The front part of a housing for a bare camera board, clasped at the end of a tilting arm. Datum: front face z = 0, depth along +z, y up, centred.

- Board: 25 x 24 x 1 mm, centred, lens toward the front. It has 2.2 mm holes at x = ±10.5, y = 2.5 and -10. Two 2 x 5 mm tapping screws hold it from behind; their heads are 3.8 mm wide and 1.6 mm high.
- Lens at y = 2.5: an 8.5 mm square holder 3.6 mm tall, then a 7.3 mm barrel to 5.4 mm and a focus ring to 5.9 mm, all from the board's front. Its view must stay clear.
- Behind the board, a connector stands 2.8 mm high. A 16 mm wide ribbon leaves upward, 1.7 mm behind the board, and is already latched when the board goes in.
- A lid of 30.4 x 29 mm closes the rear at z = 10.2. Its lip measures 26 x 24.6 mm.
- Two jaws stand 30.6 mm apart. Each has a rib at y = 0, 5 mm wide and 0.7 high with 45° flanks, reaching forward to z = 5.6.
- Indoors, up to 40 °C. Yearly need: 50.

The lens sets the depth. Bosses hold the board's front at z = 5.8, so the focus ring ends 0.1 mm ahead of the front face and nothing crops the view. The 8.8 mm opening clears the barrel, and the holder stops 0.6 mm short of the 1.6 mm face.

Two 1.8 mm pegs on one diagonal place the board. Two screws on the other clamp it, in 1.6 mm pilots 4.6 mm deep. The bosses grow out of the side walls.

The ribbon slot, 19 x 2.4 mm, is open to the rear, so the latched ribbon is laid in and not threaded. The lid then shuts it.

Side walls are 2 mm thick. The grooves for the jaws' ribs take 0.9 mm of that and leave 0.3 mm under each rib for glue. Printed face down in PLA, the shell shows the bed's texture on its front, and everything inside builds upward.

The model, in CadQuery:

```python
"""Camera shell."""

import cadquery as cq

FIT = 0.2  # room beside what is pushed into a print
LEAD_IN = 0.4  # chamfer at the rear mouth and the pegs' ends
PEG_D = 1.8  # printed pegs in the camera board's holes
BOARD_T = 1
HOLES_X, HOLES_Y, BOARD_HOLE = 21, 12.5, 2.2
LENS_UP = 2.5  # the lens, and the upper pair of holes, above the board's middle
BOARD_HOLES = [(side * HOLES_X / 2, LENS_UP - row * HOLES_Y) for row in (0, 1) for side in (-1, 1)]
BOX_W, BOX_H, BOX_CORNER, BOX_EDGE = 30.4, 29, 2.2, 2
SHELL_D = 10.2
LID_T = 1.8
LENS_HOLE, SLOT_W, SLOT_D = 8.8, 19, 2.4
BOX_WALL, FACE_T, ROOM_CORNER = 2, 1.6, 1
ROOM_W, ROOM_H = BOX_W - 2 * BOX_WALL, BOX_H - 2 * BOX_WALL
SEAM = 0.3  # chamfers where shell and lid meet, and round the lens
BOARD_Z, BOSS_D = 5.8, 4.4  # four bosses under the board
PEG_HOLES, SCREW_HOLES = BOARD_HOLES[::3], BOARD_HOLES[1:3]  # pegs on one diagonal place the board, screws on the other clamp it
BOARD_PILOT = 1.6
BOARD_PILOT_DEPTH = 4.6
RIB_W = 5
GROOVE_W, GROOVE_DEPTH, GROOVE_L = RIB_W + FIT, 0.9, 7.2  # the groove has room for glue under the rib


shell = (
    cq.Workplane("XY")
    .box(BOX_W, BOX_H, SHELL_D, centered=(True, True, False))
    .edges("|Z").fillet(BOX_CORNER)
    .faces("<Z").edges().fillet(BOX_EDGE)
    .faces(">Z").edges().chamfer(SEAM)
)
room = (
    cq.Workplane("XY", origin=(0, 0, FACE_T))
    .box(ROOM_W, ROOM_H, SHELL_D, centered=(True, True, False))
    .edges("|Z").fillet(ROOM_CORNER)
)
lens = cq.Workplane("XY", origin=(0, LENS_UP, 0)).circle(LENS_HOLE / 2).extrude(FACE_T)
rear_mouth = cq.selectors.BoxSelector(
    (-ROOM_W / 2 - 0.1, -ROOM_H / 2 - 0.1, SHELL_D - 0.1),
    (ROOM_W / 2 + 0.1, ROOM_H / 2 + 0.1, SHELL_D + 0.1),
    boundingbox=True,
)
shell = (
    shell.cut(room)
    .cut(lens)
    .faces("<Z").edges(cq.selectors.RadiusNthSelector(-1)).chamfer(SEAM)
    .edges(rear_mouth).chamfer(LEAD_IN)
)

# bosses that grow out of the side walls, the lower ones out of the corners
(x, upper), (_, lower) = BOARD_HOLES[1::2]
r = BOSS_D / 2
bosses = (
    cq.Workplane("XY", origin=(0, 0, FACE_T))
    .moveTo(ROOM_W / 2, upper + r)
    .lineTo(x, upper + r)
    .threePointArc((x - r, upper), (x, upper - r))
    .lineTo(ROOM_W / 2, upper - r)
    .close()
    .moveTo(ROOM_W / 2, lower + r)
    .lineTo(x, lower + r)
    .tangentArcPoint((x - r, lower), relative=False)
    .lineTo(x - r, -ROOM_H / 2)
    .lineTo(ROOM_W / 2, -ROOM_H / 2)
    .close()
    .extrude(BOARD_Z - FACE_T)
    .mirror("YZ", union=True)
)
board = cq.Workplane("XY", origin=(0, 0, BOARD_Z))
pegs = (
    board.pushPoints(PEG_HOLES)
    .circle(PEG_D / 2)
    .extrude(BOARD_T + LEAD_IN)
    .faces(">Z").edges().chamfer(LEAD_IN)
)
shell = (
    shell.union(bosses)
    .union(pegs)
    .copyWorkplane(board)
    .pushPoints(SCREW_HOLES)
    .cskHole(BOARD_PILOT, BOARD_HOLE, 90, depth=BOARD_PILOT_DEPTH)
)

# ribbon slot, shut by the lid
slot = cq.Workplane("XY", origin=(0, BOX_H / 2, SHELL_D - SLOT_D)).box(
    SLOT_W, 2 * BOX_WALL, SLOT_D, centered=(True, True, False)
)

# grooves for the jaws' ribs, their flanks slope 45 degrees, like the rib's
grooves = (
    cq.Workplane("XY", origin=(0, 0, SHELL_D))
    .polyline([
        (BOX_W / 2, -GROOVE_W / 2),
        (BOX_W / 2, GROOVE_W / 2),
        (BOX_W / 2 - GROOVE_DEPTH, GROOVE_W / 2 - GROOVE_DEPTH),
        (BOX_W / 2 - GROOVE_DEPTH, -GROOVE_W / 2 + GROOVE_DEPTH),
    ])
    .close()
    .extrude(LID_T - GROOVE_L)
    .mirror("YZ", union=True)
)

result = shell.cut(slot).cut(grooves)
```
